- Rear half of the round housing that tilts with a drone's camera.
- Datum: the middle of the tilt axis.
- The front half is 112 mm across and 86 mm wide, and parts at the axis. It has M2.5 inserts 38.3 mm to each side and 49 mm up and down, and lips for a 109.8 mm bore.
- A cradle inside has its rear face 42.5 mm back, with M2.5 threads 22 mm above and below. Their 30 mm screws must end 15 mm behind the axis, where they serve as stops.
- A motor 40 mm across enters one side, a bearing housing 22.5 mm across the other.
- A fixed 2.5 mm peg enters the left side, 34 mm behind the axis. Tilt from 90° down to 30° up must be free, then stop; the motor pushes with 0.1 N m.
- 25 a year, painted.

This cover continues the front half's shape, so its outline is given: 56 mm radius, 86 mm wide. I print it in PA12 with 1.1 mm walls and the drum's axis upright, so that the round shows no steps.

Six screws go in from behind through 5.2 mm wells. Four end on 2.5 mm floors near the parting and pull the halves together. Two end on bosses that rest on the cradle. Their 2.5 mm floors put the screw heads 45 mm back, so 30 mm screws end where the stops are needed.

An arc-shaped slot, 3.5 mm wide, gives the peg almost 3° beyond each end of the tilt range; its lower end runs just into the front half. The peg pushes with 0.1 / 0.034 = 3 N at most, and a pad 8 mm wide thickens the wall there to 2.5 mm. Both sides have 42 mm openings, for motor and bearing housing.

The part in CadQuery (millimetres):

```python
"""Drum rear."""

import math

import cadquery as cq

SIDES = (-1, 1)  # left, right
TILT_RANGE = (-90, 30)
CLEAR = {2: 2.4, 2.5: 2.9, 3: 3.4}  # clearance holes
DRUM_R, DRUM_HALF, DRUM_WALL, DRUM_SIDE_HOLE = 56, 43, 1.1, 42
DRUM_SCREWS, DRUM_BOSS_D, COVER_FLOOR, COVER_BORE = (76.6, 98), 7.5, 2.5, 5.2  # across and up
LENS_RING_D = 44
LENS_FRONT = -57
LENS_RING_L = 7
LENS_PLAY = 0.5
SHEET_T = 2.5
TILT_PEG_R, STOP_SPARE, STOP_SLOT_W, STOP_PAD = 34, 2, 3.5, (8, 2.5)  # the pad round the slot: wide, thick
CRADLE_WEB = 40
CRADLE_EAR_Z = 22


def square(x, across, wide=None):
    """The four corners of a hole pattern about x on the middle line."""
    return [(x + a * across / 2, b * (wide or across) / 2) for a in SIDES for b in SIDES]


def stop_slot(width):
    """A round-ended slot along the tilt peg's arc, sunk from the drum's side."""
    start = math.radians(TILT_RANGE[0] - STOP_SPARE)
    end = math.radians(TILT_RANGE[1] + STOP_SPARE)
    middle = (start + end) / 2
    inner, outer = TILT_PEG_R - width / 2, TILT_PEG_R + width / 2

    def polar(r, angle, along=0):
        return (
            r * math.cos(angle) - along * math.sin(angle),
            r * math.sin(angle) + along * math.cos(angle),
        )

    return (
        cq.Workplane("XZ", origin=(0, -DRUM_HALF, 0))
        .moveTo(*polar(outer, start))
        .threePointArc(polar(outer, middle), polar(outer, end))
        .threePointArc(polar(TILT_PEG_R, end, width / 2), polar(inner, end))
        .threePointArc(polar(inner, middle), polar(inner, start))
        .threePointArc(polar(TILT_PEG_R, start, -width / 2), polar(outer, start))
        .close()
        .extrude(-STOP_PAD[1])
    )


def drum():
    """The closed drum with its bosses, before it is parted at x = 0."""
    screw_bosses = (
        cq.Workplane("YZ")
        .rarray(*DRUM_SCREWS, 2, 2)
        .circle(DRUM_BOSS_D / 2)
        .extrude(DRUM_R, both=True)
    )
    cradle_bosses = (
        cq.Workplane("YZ", origin=(CRADLE_WEB + SHEET_T, 0, 0))
        .pushPoints([(0, s * CRADLE_EAR_Z) for s in SIDES])
        .circle(DRUM_BOSS_D / 2)
        .extrude(20)
    )
    lens_boss = (
        cq.Workplane("YZ", origin=(LENS_FRONT + LENS_RING_L + 2, 0, 0))
        .circle((LENS_RING_D + LENS_PLAY) / 2 + DRUM_WALL)
        .extrude(-20)
    )
    room = (
        cq.Workplane("XZ")
        .circle(DRUM_R - DRUM_WALL)
        .extrude(DRUM_HALF - DRUM_WALL, both=True)
        .cut(stop_slot(STOP_PAD[0]))
        .cut(screw_bosses)
        .cut(cradle_bosses)
        .cut(lens_boss)
    )
    side_holes = cq.Workplane("XZ").circle(DRUM_SIDE_HOLE / 2).extrude(1.5 * DRUM_HALF, both=True)
    return (
        cq.Workplane("XZ")
        .circle(DRUM_R)
        .extrude(DRUM_HALF, both=True)
        .edges("%CIRCLE")
        .chamfer(0.4)
        .cut(room)
        .cut(side_holes)
        # the slot for the tilt stop's peg
        .cut(stop_slot(STOP_SLOT_W))
    )


DRUM_BOLTS = [(COVER_FLOOR, y, z) for y, z in square(0, *DRUM_SCREWS)]
COVER_BOLTS = [(CRADLE_WEB + SHEET_T + COVER_FLOOR, 0, s * CRADLE_EAR_Z) for s in SIDES]  # they run on, as the roll's stop posts

rear = cq.Workplane("YZ").rect(3 * DRUM_R, 3 * DRUM_R).extrude(2 * DRUM_R)
cover = drum().intersect(rear)
for at in DRUM_BOLTS + COVER_BOLTS:
    seat = cq.Workplane("YZ", origin=at)
    cover = cover.cut(seat.circle(COVER_BORE / 2).extrude(DRUM_R))
    cover = cover.cut(seat.circle(CLEAR[2.5] / 2).extrude(-COVER_FLOOR))

result = cover
```
